A small window closes the upper left of a machine hood in which cement is cured with 365 nm light. The operator must be able to see in, but the ultraviolet should stay inside. The frame opening is 179 mm wide and 165 mm high, with a slot all round that is 6.2 mm wide and 9.2 mm deep. The window slides in from above before the top rail is fitted, and carries nothing but its own weight and an occasional knock. Allow for a temperature change of 40 K. Two machines are built a year, with one such window each.

Polycarbonate takes a knock without shattering and absorbs most light at 365 nm. A dark tint dims the glare and still leaves a view. I take 6 mm sheet, which at its nominal thickness slides in the 6.2 mm slot without a gasket. Extruded sheet may run 5% over, though, and at 6.3 mm it would jam. So the sheet is measured before it is cut, and only one of 6.1 mm or less is used.

The pane is 194.4 mm wide and 181.9 mm high. It stands on the floor of the lower slot, 9.2 mm down. At the sides and top it enters 7.7 mm and leaves 1.5 mm free. Over 40 K the width grows by 194 x 0.000065 x 40 = 0.5 mm, so it can't wedge the frame apart. Pushed fully to one side, it still has 6.2 mm of grip on the other.

A router cuts the plain rectangle from sheet. The corners stay square, since the slots hide them. No holes are needed, and so none can start a crack.

CAD program (CadQuery, mm):

```python
"""Left upper pane."""

import cadquery as cq

P = 30
SLOT_DEEP = 9.2
HOOD_TOP, MID_RAIL = 1740, 1530
PANE_T = 6
PANE_PLAY = 1.5
BAY_X = 620
BAY_HALF = 355
WEDGE_LEG = 26
LEFT_SPAN = (2 * P, BAY_X - BAY_HALF - WEDGE_LEG)


def length(span):
    return span[1] - span[0]


def pane(wide, low, high):
    """A pane for an opening: it stands on the floor of the lower slot, and has room to grow in the others."""
    grip = SLOT_DEEP - PANE_PLAY
    return (
        cq.Workplane("XY", origin=(-grip, -SLOT_DEEP, 0))
        .box(wide + 2 * grip, high - low + SLOT_DEEP + grip, PANE_T, centered=False)
    )


UPPER = (MID_RAIL + P / 2, HOOD_TOP - P)

result = pane(length(LEFT_SPAN), *UPPER)
```
